- Job: span the open top of a robot's hull, hold the battery down and give the cover something to be pulled down on. One design serves all three positions; the front one does both jobs.
- Datum: middle of the bar's underside, y across the hull.
- Hull rim: flat, with M8 threads at y ±168; its inner edges are at ±155.
- Battery: 30 kg, under two bars. Foam pads, 32 along the hull by 50 across, press on each underside at y ±70.
- Cover rib: rests on top, 10 above the rim, so that the cover's gasket is squeezed from 8 to 5, and is drawn down by M8 screws at y ±54. The squeezed gasket pulls up with about 0.4 kN at each.
- Cover's edge: a flange turned inward as far as y ±182, level with the bar.
- A cable clip needs an M5 screw at the middle.
- Jolts: 3 g, so 880 N up in all. The battery's middle lies 45 from the middle bar and 117 from the front one, so each pad of the middle bar takes 320 N and each pad of the front one 120 N.
- Inside a closed hull, with some condensation.
- 600 a year.

The front bar is the worst case, with cover and battery both pulling up. The moment is 0.4 × 114 + 0.12 × 98 = 57 N m. The middle bar holds only the battery and has 0.32 × 98 = 31 N m.

I use a flat S235 bar, 358 × 36 × 10 mm. At the 8 mm threads 28 mm of width is left, so the stress is 57,000/(28 × 10²/6) = 122 MPa against 235. At 6 mm thick it would be 340 MPa and the bar would bend. The 10 mm also puts the rib at its height and gives the M8 screws more than one diameter of thread, so no nuts are needed under the bar.

Two 9 mm holes take the rim screws. The two M8 threads and the central M5 are tapped straight into the plate.

Laser cutting gives the outline and all holes but the middle one in one step, with no folding or welding. The M5's 4.2 mm tapping hole is less than half as wide as the plate is thick, too small to cut cleanly, so the laser only marks it and it is drilled. Zinc plating protects the bar without filling the threads as powder would.

CAD program (CadQuery, mm):

```python
"""Cross bar. Lies across the rim; holds the battery down and takes a rib of the cover"""

import cadquery as cq

RIM_SCREW_Y = 168
BAR_T = 10
RIB_SCREW_Y = 54

result = (
    cq.Workplane("XY")
    .rect(36, 2 * (RIM_SCREW_Y + 11))
    .extrude(BAR_T)
    .edges("|Z")
    .fillet(4)
    .faces(">Z")
    .workplane(origin=(0, 0, BAR_T))
    .pushPoints([(0, -RIM_SCREW_Y), (0, RIM_SCREW_Y)])
    .hole(9)
    .pushPoints([(0, -RIB_SCREW_Y), (0, RIB_SCREW_Y)])
    .hole(8)  # M8
    .pushPoints([(0, 0)])
    .hole(5)  # M5, for a cable clip
)
```
